Two equal gears in a robot's wrist, 26 teeth of module 2 at 20° and 16 mm wide, lie 120 mm apart, and this gear passes the drive from one to the other at up to 3,440 rpm, with 735 N on the teeth at peak, either way. It runs in an oil-filled pocket on a fixed pin with a 20 mm journal, in one 20 x 42 x 12 ball bearing that starts 1 mm outward of the teeth's inner face. From that same face, the pocket's floor is 7 mm inward and the closing cover 28 mm outward, and nothing else holds the gear on its pin. Plan for 400 a year.

Halfway between the two shafts, the centre distance is 60 mm, which gives 34 teeth and a tip circle of 72 mm.

Both neighbours push the gear the same way, so its bearing takes twice the tooth load, about 1.5 kN. The bearing sits inside the gear, its middle within 1 mm of the middle of the teeth, so the load hardly tilts it. The bore is 0.012 mm tight on the outer ring and leaves 10.5 mm of metal under the tooth roots.

A lip of 36 mm bore stops the ring 3 mm short of the outer face. From there a hub, 44 mm across, runs out to 1 mm from the cover. If the gear creeps outward, the hub meets the cover, so it needs no nut or circlip.

16MnCr5 is turned, hobbed and case-hardened, and only the bore is ground. The teeth are cut 0.1 mm thin to allow for distortion.

CAD program (FreeCAD, mm):

```python
"""Idler gear. z points outward, to the cover; the teeth's inner face lies at z = 82, the pocket's floor at 75 and the cover at 110."""

import math
import FreeCAD as App
import Part
from FreeCAD import Vector

LEAD = 0.8  # lead-in chamfer of seats and spigots


def polar(r, angle, z=0):
    return Vector(r * math.cos(math.radians(angle)), r * math.sin(math.radians(angle)), z)


def rod(d, z0, z1):
    return Part.makeCylinder(d / 2, z1 - z0, Vector(0, 0, z0))


BEARING_6004 = (20, 42, 12)
TIGHT = 0.012
BACKLASH = 0.1


def tooth_half_angle(module, count, r):
    base, pressure = module * count / 2 * math.cos(math.radians(20)), math.radians(20)
    roll = math.acos(min(base / r, 1))
    return (math.pi - BACKLASH) / (2 * count) + math.tan(pressure) - pressure - math.tan(roll) + roll


def spur_teeth(module, count, z0, z1):
    """Involute teeth, 20 degrees, the first on +x."""
    pitch = module * count / 2
    root, tip = pitch - 1.25 * module, pitch + module
    start = max(root, pitch * math.cos(math.radians(20)))
    middle = (start + tip) / 2

    def at(r, side, k):
        return polar(r, 360 * k / count + side * math.degrees(tooth_half_angle(module, count, r)), z0)

    edges = []
    for k in range(count):
        if start > root:
            edges.append(Part.makeLine(at(root, -1, k), at(start, -1, k)))
        edges.append(Part.Arc(at(start, -1, k), at(middle, -1, k), at(tip, -1, k)).toShape())
        edges.append(Part.makeLine(at(tip, -1, k), at(tip, 1, k)))
        edges.append(Part.Arc(at(tip, 1, k), at(middle, 1, k), at(start, 1, k)).toShape())
        if start > root:
            edges.append(Part.makeLine(at(start, 1, k), at(root, 1, k)))
        edges.append(Part.makeLine(at(root, 1, k), at(root, -1, (k + 1) % count)))
    return Part.Face(Part.Wire(edges)).extrude(Vector(0, 0, z1 - z0))


WRIST_MODULE = 2
IDLER_TEETH = 34
SIDE_GEAR_Y = (82, 98)
CHEEK_Y = (54, 110)
IDLER_HUB = (44, CHEEK_Y[1] - 1)

gear = spur_teeth(WRIST_MODULE, IDLER_TEETH, *SIDE_GEAR_Y)
gear = gear.fuse(rod(IDLER_HUB[0], SIDE_GEAR_Y[1], IDLER_HUB[1])).removeSplitter()

# The bearing's seat and the bore behind it, with a lead-in at both mouths
seat, bore = BEARING_6004[1] - TIGHT, 36
gear = gear.cut(rod(bore, SIDE_GEAR_Y[0], IDLER_HUB[1]))
gear = gear.cut(rod(seat, SIDE_GEAR_Y[0], SIDE_GEAR_Y[1] - 3))
gear = gear.cut(Part.makeCone(seat / 2 + LEAD, seat / 2, LEAD, Vector(0, 0, SIDE_GEAR_Y[0])))
gear = gear.cut(Part.makeCone(bore / 2, bore / 2 + LEAD, LEAD, Vector(0, 0, IDLER_HUB[1] - LEAD)))

result = gear.removeSplitter()
Part.show(result)
```
